A recovery hoop round an underwater vehicle's nose needs an anchor inside the flooded skin. This part takes its loads into the nose frame.

Datum: nose tip, X aft, heights from the body axis.

- Frame: flat aluminium deck, top at height −10, 210 wide, from X 270 aft; welded joint.
- Hoop's stem: held on the axis in a 36 mm square aluminium socket, X 30 to 110, welded to this part.
- Hoop's side straps: three M8 screws a side at axis height, square to the skin, at X 425, 495 and 565 on its outside.
- Skin: 6 thick; its inside is an arc of radius 2,441 centred at X 1,163, 2,082 beyond the axis.
- Nuts on the deck at X 350 and 500, on the centre line, need a socket.
- A sonar bracket's foot is welded on top, X 290 to 380, 41 to 101 to starboard.
- Load: 2 kN in any direction at X −23.
- Seawater; 6 a year.

The stem and the side straps lie at one height, so a single flat plate can reach all of them. It is cut from 20 mm 5052-H32, which welds to the frame and stands seawater. At 20 mm, its edges have room for M8 threads, tapped square to the skin. Those edges follow the skin's curve with 0.35 mm to spare at mid-thickness, and about 0.15 at the plate's faces, where the round skin closes in.

A tongue runs forward to the socket. It widens from 80 mm at the tip to 200 at X 270, where the deck begins to support it. An upward pull of 2 kN, 293 mm away, gives 586 N m there. Over 200 × 20² / 6 = 13,333 mm³ that is 44 MPa. At the end of the socket's slot, where 74 mm of plate is left, it is at most 54 MPa, of the 90 or so that welded 5052 holds.

The socket sits in a 36 mm slot, so it can be welded along both sides. A Ø50 hole gives access to the first nut, and a 110 × 360 window to the second. The 200 mm tongue also carries nearly all of the bracket's foot.

The model, in build123d:

```python
"""Yoke. Takes the hoop's loads into the nose frame: from its straps at the sides, and from its stem at the tip of the tongue."""

import math
from build123d import *

SKIN_R = 365
SKIN_WALL = 6
NOSE_TIP_R, NOSE_TIP_SLOPE, NOSE_BLEND_R, OGIVE_SLOPE = 80, 50, 320, 25
STRAP_SCREW_X = (425, 495, 565)
STEM_SOCKET_X = (30, 110)
STEM_SOCKET_W = 36
HULL_X = (1382, 3228)
CLOSURE_RIM = 25
FOOT_T = 12
NOSE_DECK_X = (270, HULL_X[0] - CLOSURE_RIM - FOOT_T)
YOKE_X, YOKE_T, YOKE_TIP_X, YOKE_TONGUE_W = (400, 590), 20, 56, (80, 200)
TRIM_SCREW_X = (350, 500)
PITCH = {3: 0.5, 5: 0.8, 6: 1, 8: 1.25, 10: 1.5, 12: 1.5, 16: 1.5, 20: 1.5, 24: 1.5}  # from M12 fine threads
DOWN = (Align.CENTER, Align.CENTER, Align.MAX)


def sin(degrees):
    return math.sin(math.radians(degrees))


def cos(degrees):
    return math.cos(math.radians(degrees))


def around(x, r, angle, lean=0):
    """A place on a ring about the hull axis that looks outward; the angle runs from the top towards port."""
    return Rot(angle, 0, 0) * Location((x, 0, r), (0, lean, 0))


def hole(d, depth):
    """At each current location, down its z."""
    with Locations((0, 0, 1)):
        Cylinder(d / 2, depth + 1, align=DOWN, mode=Mode.SUBTRACT)


def tap_drill(size, pitch=None):
    return round(size - (pitch or PITCH[size]) + 0.01, 1)


def tapped(size, depth, drilled=None):
    """A thread, in a core hole that runs three pitches deeper unless its depth is given."""
    hole(size, depth)
    hole(tap_drill(size), drilled or depth + 3 * PITCH[size])


OGIVE_RISE = NOSE_TIP_R * cos(NOSE_TIP_SLOPE) + NOSE_BLEND_R * (cos(OGIVE_SLOPE) - cos(NOSE_TIP_SLOPE))
OGIVE_R = (SKIN_R - OGIVE_RISE) / (1 - cos(OGIVE_SLOPE))
NOSE_L = NOSE_TIP_R + (NOSE_BLEND_R - NOSE_TIP_R) * sin(NOSE_TIP_SLOPE) + (OGIVE_R - NOSE_BLEND_R) * sin(OGIVE_SLOPE)


def ogive_r(x, depth=0):
    return SKIN_R - OGIVE_R + math.sqrt((OGIVE_R - depth) ** 2 - (NOSE_L - x) ** 2)


def on_ogive(x, depth):
    """A place on the port side of the nose, at the height of the axis, that looks outward."""
    slope = math.degrees(math.asin((NOSE_L - x) / OGIVE_R))
    return around(x, ogive_r(x), 90, -slope) * Pos(0, 0, -depth)


depth = SKIN_WALL + 0.35
tongue = [(YOKE_TIP_X, YOKE_TONGUE_W[0] / 2), (NOSE_DECK_X[0], YOKE_TONGUE_W[1] / 2), (YOKE_X[0], YOKE_TONGUE_W[1] / 2)]
with BuildPart() as yoke:
    with BuildSketch():
        with BuildLine():
            for side in (-1, 1):
                RadiusArc(*[(x, side * ogive_r(x, depth)) for x in YOKE_X], side * (OGIVE_R - depth))
            for x in YOKE_X:
                Line((x, -ogive_r(x, depth)), (x, ogive_r(x, depth)))
        make_face()
        Polygon(*[(x, -y) for x, y in tongue], *tongue[::-1], align=None)
        with Locations((STEM_SOCKET_X[1], 0)):
            Rectangle(STEM_SOCKET_X[1], STEM_SOCKET_W, align=(Align.MAX, Align.CENTER), mode=Mode.SUBTRACT)
        with Locations((TRIM_SCREW_X[0], 0)):
            Circle(25, mode=Mode.SUBTRACT)  # round the first nut on the deck
        with Locations((sum(YOKE_X) / 2, 0)):
            RectangleRounded(110, 360, 30, mode=Mode.SUBTRACT)
    extrude(amount=YOKE_T / 2, both=True)
    with Locations(*[Rot(turn, 0, 0) * on_ogive(x, depth) for x in STRAP_SCREW_X for turn in (0, 180)]):
        tapped(8, 21)

result = yoke.part
```
